- Datum: pinion axis at X 0, Y 0 with the rack at mid-travel; Z 0 is the underside of the jaw's slider.
- Job: turn the pinion's rotation into 6.5 mm of jaw travel either way.
- Pinion: 16 teeth, module 0.5, 20 degrees, shift 0.4, tip diameter 9.4 mm, teeth from Z -7.4 to -1.4.
- Slider: spans Y 3.3 to 8.4, with a rebate 1.1 mm high from Y 7.9 outward. A tenon 3.95 mm wide and 0.5 mm high crosses it at X 0. M1.6 threads at X ±12.3, Y 5.85.
- Fixed channel: floor at Z -6.4, walls at Y 3.5 and 9.
- Fixed 2.5 mm stop pins at X ±23.75, Y 6.5 must end the travel.
- Load: up to 114 N along X, both ways; greased.
- Quantity: 4,000 a year.

The stop pins set the length: 23.75 - 1.25 - 6.5 = 16 mm either side, so 32 mm. The section is 5 mm wide and 6 mm high, which leaves 0.4 mm to the floor and 0.3 mm to the outer wall.

Thirteen tooth gaps reach 10.0 mm from the middle. The pinion needs 6.5 mm of travel plus 2.9 mm of its own reach, 9.4 mm, and the teeth end before the sunk screw heads begin.

The push should not go through two M1.6 screws. A 4 mm cross slot fits the tenon with 0.05 mm of play. Tooth gaps and grinding groove leave about 1.7 mm² of contact: 114 / 1.7 = 67 MPa. A lip 0.9 mm high lies in the slider's rebate and squares the rack to the jaw.

I mill it from 16MnCr5 flat bar, cut the teeth with a rack cutter, case-harden them and grind the seat. The lip stays soft and is the rack cutter's datum; a small groove beside it gives the grinding wheel its run-out.

The part in FreeCAD (millimetres):

```python
"""Rack. Its seat lies on z = 0, with the lip above it, and y is measured from the pinion's axis."""

import math
import FreeCAD as App
import Part
from FreeCAD import Vector

M16_CLEAR = 1.8
M16_SEAT = 3.4
RACE_GAP = 0.6  # between a slider and a rail
CENTRE_W = 5.4
SLIDER_W = 5.1
SLIDER_IN = CENTRE_W / 2 + RACE_GAP
SLIDER_Y = SLIDER_IN + SLIDER_W / 2
TENON_L = 4
TENON_SLOT = 0.6
DATUM_Y = 7.9
RACK_SCREW_X = 12.3
RACK_SCREW_SINK = 2.7
MODULE, TEETH, SHIFT, PRESSURE, BACKLASH = 0.5, 16, 0.4, 20, 0.04
PITCH_R = MODULE * TEETH / 2
RACK_LINE = PITCH_R + SHIFT * MODULE
RACK_TIP, RACK_BACK = RACK_LINE - MODULE, 8.7
RACK_L, RACK_H, RACK_GAPS, RACK_LIP = 32, 6, 13, 0.9
LIP_RELIEF_W, LIP_RELIEF_DEEP = 1, 0.2  # run-out for the grinding wheel between the rack's seat and its lip
RACK_SCREWS = [(-RACK_SCREW_X, SLIDER_Y), (RACK_SCREW_X, SLIDER_Y)]


def prism(points, direction):
    return Part.Face(Part.makePolygon(points + points[:1])).extrude(direction)


slope, half = math.tan(math.radians(PRESSURE)), math.pi * MODULE / 4 + BACKLASH / 2
root, mouth = half - 1.25 * MODULE * slope, half + MODULE * slope

profile = [
    (RACK_TIP, -RACK_H),
    (RACK_BACK, -RACK_H),
    (RACK_BACK, RACK_LIP),
    (DATUM_Y, RACK_LIP),
    (DATUM_Y, -LIP_RELIEF_DEEP),
    (DATUM_Y - LIP_RELIEF_W, -LIP_RELIEF_DEEP),
    (DATUM_Y - LIP_RELIEF_W, 0),
    (RACK_TIP, 0),
]
rack = prism([Vector(-RACK_L / 2, y, z) for y, z in profile], Vector(RACK_L, 0, 0))

# slot for the jaw's tenon
rack = rack.cut(Part.makeBox(TENON_L, 2 * SLIDER_W, RACK_LIP + TENON_SLOT,
                             Vector(-TENON_L / 2, SLIDER_Y - SLIDER_W, -TENON_SLOT)))

gap = prism([
    Vector(-mouth, RACK_TIP, -RACK_H),
    Vector(mouth, RACK_TIP, -RACK_H),
    Vector(root, RACK_LINE + 1.25 * MODULE, -RACK_H),
    Vector(-root, RACK_LINE + 1.25 * MODULE, -RACK_H),
], Vector(0, 0, RACK_H))
for i in range(RACK_GAPS):
    x = (i - (RACK_GAPS - 1) / 2) * math.pi * MODULE
    rack = rack.cut(gap.translated(Vector(x, 0, 0)))

for x, y in RACK_SCREWS:
    rack = rack.cut(Part.makeCylinder(M16_SEAT / 2, RACK_SCREW_SINK, Vector(x, y, -RACK_H)))
    rack = rack.cut(Part.makeCylinder(M16_CLEAR / 2, RACK_H, Vector(x, y, -RACK_H)))

result = rack.removeSplitter()
Part.show(result)
```
